- Separates a drawer bay from the computer bay below it, and ties the two uprights beside them together.
- The uprights are 475 apart and 390 deep.
- Datum: front edge (y), upper face (z).
- Each upright offers connector bolts at y = 56 and 312, reaching 34 into this part and locked by 15 mm cams, and 8 × 30 dowels at y = 88 and 280, 11 deep in the upright. All are on one line, 8 below the upper face.
- Above: a 3 mm panel centred on y = 368 closes the back of the drawer bay. It reaches 4.5 below z = 0.
- The drawer's box runs 20 above z = 0, its front 3 above, and it hangs on its own runners, so nothing rests here.
- The lower bay is in view when its door is open, and has no back.
- Dry room. 10,000 a year.

With no load to carry, this board is there for stiffness. The bay below has no back to brace it, so I make the shelf the full 390 deep, which puts the bolts 256 apart at each end.

It is 16 mm MDF, 475 long, routed and lacquered. The joint line, 8 below the upper face, is then the middle of the board. Both ends have 8 mm bores: 34 deep for the bolts and 20 deep for the dowels.

The four cams open upward, under the drawer, where the 20 mm gap hides them. The underside, seen from the computer's bay, stays plain. The groove for the back panel is in the upper face too, 3.5 wide and 5 deep, and runs from end to end.

The part in CadQuery (millimetres):

```python
"""Fixed shelf, drawn standing on its left end: z runs along its length, and its upper face is at x = -8."""

import cadquery as cq

BOARD = 16
EDGE_R = 1
GROOVE_W = 3.5
GROOVE_DEEP = 5
BAY_W, DEPTH = 475, 390
BACK_Y = 368
GRID = 32
ROWS = (56, 312)
DOWEL_ROWS = (ROWS[0] + GRID, ROWS[1] - GRID)
CAM_D, CAM_REACH, BOLT_BORE = 15, 34, 8
CAM_DEEP = 12.5
DOWEL = (8, 30, 11)  # diameter, length, depth in the face


def edge_bores(rows, d, depth):
    points = [(0, y) for y in rows]
    low = cq.Workplane("XY").pushPoints(points).circle(d / 2).extrude(depth)
    high = (
        cq.Workplane("XY", origin=(0, 0, BAY_W))
        .pushPoints(points)
        .circle(d / 2)
        .extrude(-depth)
    )
    return low.union(high)


cams = (
    cq.Workplane("YZ", origin=(-BOARD / 2, 0, 0))
    .pushPoints([(y, z) for z in (CAM_REACH, BAY_W - CAM_REACH) for y in ROWS])
    .circle(CAM_D / 2)
    .extrude(CAM_DEEP)
)

back_groove = (
    cq.Workplane("YZ", origin=(-BOARD / 2, BACK_Y, BAY_W / 2))
    .rect(GROOVE_W, BAY_W + GROOVE_W)
    .extrude(GROOVE_DEEP)
)

d, length, in_face = DOWEL

result = (
    cq.Workplane("XY")
    .box(BOARD, DEPTH, BAY_W, centered=(True, False, False))  # as deep as the sides
    .edges("|Z")
    .fillet(EDGE_R)
    .cut(cams)
    .cut(edge_bores(ROWS, BOLT_BORE, CAM_REACH))
    .cut(edge_bores(DOWEL_ROWS, d, length - in_face + 1))
    .cut(back_groove)
)
```
